On a keyless drill chuck, one wet hand holds this ring still while the other turns the chuck's sleeve with up to 3 Nm. It sits on the rear of the chuck's body, an 11.46 mm shaft that runs 5.5 mm back from an 11.98 mm shoulder and has a 90 degree conical dimple, 2.4 mm wide, in its side 2.5 mm behind that shoulder. The turning sleeve, 19.5 mm across, ends 0.15 mm in front of the shoulder; the space is 28 mm across, the shaft's end must stay uncovered, and 3,000 are made a year.

Nothing rolls on this ring and the sleeve at most brushes it, so plain C45 does, turned from bar and left unhardened. It is blackened against the wet, though it will still want oil.

The bore is 11.5 mm, 0.04 mm over the shaft, and the front face rests on the shoulder, which keeps the gap to the turning sleeve. At 5 mm long it leaves 0.5 mm of the shaft showing.

An M3 cone point screw through the side sits in the dimple. At 3 Nm it carries 3,000 / 5.73 = 520 N across a cone 2.4 mm wide, about 115 MPa. The outside diameter of 24 mm gives the fingers a lever and buries a 6 mm long screw about 1 mm deep, so nothing catches the hand. The hole has 1 mm of wall on either side.

A rolled diamond knurl with 1 mm pitch gives wet fingers their hold. The rim is chamfered 0.5 mm in front and 0.3 mm behind.

The part in CadQuery (millimetres):

```python
"""Collar."""

from math import cos, pi, radians, sin, tan
import cadquery as cq

EDGE = 0.3
COLLAR_KNURL = 1
KNURL_DEPTH, KNURL_ROOT = 0.3, 0.1
KNURL_HELIX, KNURL_FLANK = 30, 41  # degrees
COLLAR_D, COLLAR_BORE, COLLAR_H, COLLAR_EDGE = 24, 11.5, 5, 0.5
SET_D = 3


def knurl(d, pitch, start, end):
    """A roll that reaches past both z = 0 and end, with staggered rows of diamonds from start on."""
    teeth = round(pi * d * cos(radians(KNURL_HELIX)) / pitch)
    rise, sunk = pi * d / teeth / tan(radians(KNURL_HELIX)), KNURL_ROOT / 4
    foot = d / 2 - KNURL_DEPTH - sunk
    height = KNURL_DEPTH + sunk / 2
    half = (rise * sin(radians(KNURL_HELIX)) - KNURL_ROOT + sunk) / 2
    half_top = half - height * tan(radians(KNURL_FLANK))

    def ridge(hand):
        normal = (0, -hand * sin(radians(KNURL_HELIX)), cos(radians(KNURL_HELIX)))
        return (
            cq.Workplane(cq.Plane(origin=(0, 0, 0), xDir=(1, 0, 0), normal=normal))
            .polyline([(foot, -half), (foot + height, -half_top), (foot + height, half_top), (foot, half)])
            .close()
            .extrude(rise, both=True)
        )

    diamond = ridge(1).intersect(ridge(-1)).solids().val()  # where a left-hand and a right-hand ridge cross
    rows = range(int(2 * start / rise), int(2 * end / rise) + 2)
    diamonds = [
        diamond.moved(cq.Location((0, 0, k * rise / 2), (0, 0, 1), (180 * (k + 1) + 360 * i) / teeth))
        for k in rows
        for i in range(teeth)
    ]
    return (
        cq.Workplane(origin=(0, 0, end / 2))
        .cylinder(end + 3 * rise, d / 2 - KNURL_DEPTH)
        .union(cq.Workplane().newObject(diamonds), clean=False)
    )


collar = (
    cq.Workplane()
    .circle(COLLAR_D / 2)
    .extrude(COLLAR_H)
    .faces("<Z").edges().chamfer(COLLAR_EDGE)
    .faces(">Z").workplane().hole(COLLAR_BORE)
    .faces(">Z").edges().chamfer(EDGE)
)
set_hole = cq.Workplane("YZ", origin=(0, 0, COLLAR_H / 2)).circle(SET_D / 2).extrude(COLLAR_D / 2)
collar = collar.cut(set_hole).intersect(knurl(COLLAR_D, COLLAR_KNURL, 0, COLLAR_H), clean=False)

result = collar
```
